Below its blades our vacuum pump compresses gas with a smooth spinning drum. We need the fixed sleeve round it, 600 a year.

Datum is the deck it stands on. The drum is 94 mm across, from 7 to 74 mm height, and turns at 48,000 rpm, clockwise seen from above. Heat and speed widen its radius by about 0.15 mm; after a power failure it may drop 0.27 mm sideways. Both are estimates. It must not touch.

Gas arrives at the top from vanes between 76 and 102 mm diameter. It must be driven down and then pass under the drum's edge to a second stage inside, with up to 10 mbar behind that.

A fixed foot, 104.96 mm across and 3 mm high, centres the sleeve; the housing bore is 110 mm. At 77 mm the sleeve carries two half-rings of sheet, 102 to 107.4 mm, and a spacer whose 107.7 mm bore reaches down to 75.5 mm. A spring loads it with 430 N. It should help stop fragments if the drum bursts.

The drum drags gas round with it, at π x 0.094 x 800 = 236 m/s. Grooves in the sleeve turn that motion downward. There are eight, right-handed to suit a clockwise drum, with an 80 mm lead and 6 mm width. They are 2.6 mm deep in the upper part and 1.8 mm below, since the gas takes less room as it is compressed.

The lands between them have a 95 mm bore, 0.5 mm from the drum. Growth and a sideways drop together use 0.42 mm of that.

A 1.5 mm recess at the top leads gas from the vanes to all the grooves. At the bottom the bore opens to 105 mm for 8 mm. It centres on the foot, and above the foot it leaves a chamber where the gas turns under the drum.

The sleeve is turned from 6061-T6 and the grooves are chased on the lathe, one constant depth at a time. A fragment meets 4.8 mm of wall behind the deepest groove, but only 2.4 mm beside the drum's lowest millimetre. The stepped top locates the spacer.

The model, in CadQuery:

```python
"""Drag stator. Its grooves carry the gas down outside the clockwise drum; the fixed foot centres it."""

import cadquery as cq

PLAY = 0.05
EDGE = 0.5
BORE_R = 55
RIM_R = 51.7
STEP_R = 53.8
STEP_H = 2.5
DRAG_H, PLENUM_R, PLENUM_H = 77, 52.5, 8
STARTS, LEAD, GROOVE_W = 8, 80, 6
OUTER_GROOVES = ((2.6, 80, 40), (1.8, 40, 1))
DRUM_R = 47
OUTER_GAP = 0.5


def drag_groove(land, side, deep, *ends):
    """Right-handed outside the drum (side 1), left-handed inside it (-1)."""
    low, high = sorted(ends)
    helix = cq.Wire.makeHelix(LEAD, high - low, land, lefthand=side < 0)
    return (
        cq.Workplane("XZ")
        .moveTo(land, GROOVE_W / 2)
        .rect(2 * deep, GROOVE_W)
        .sweep(cq.Workplane(obj=helix), isFrenet=True)
        .rotate((0, 0, 0), (0, 0, 1), side * 360 * low / LEAD)
        .translate((0, 0, low))
    )


def drag_stator_body():
    land, outer = DRUM_R + OUTER_GAP, BORE_R - 2 * PLAY
    step = DRAG_H - STEP_H
    return (
        cq.Workplane("XZ")
        .polyline([
            (PLENUM_R + 0.3, 0),
            (outer - 0.3, 0),
            (outer, 0.3),
            (outer, step - EDGE),
            (outer - EDGE, step),
            (STEP_R, step),
            (STEP_R, DRAG_H - 0.2),
            (STEP_R - 0.2, DRAG_H),
            (RIM_R, DRAG_H),
            (RIM_R, DRAG_H - 1.5),
            (land, DRAG_H - 1.5),
            (land, PLENUM_H),
            (PLENUM_R, PLENUM_H),
            (PLENUM_R, 0.3),
        ])
        .close()
        .revolve(360, (0, 0), (0, 1))
    )


groove = [drag_groove(DRUM_R + OUTER_GAP, 1, *step) for step in OUTER_GROOVES]
grooves = [
    g.rotate((0, 0, 0), (0, 0, 1), i * 360 / STARTS).val()
    for i in range(STARTS)
    for g in groove
]
stator = drag_stator_body().val().cut(*grooves).clean()

result = cq.Workplane(obj=stator)
```
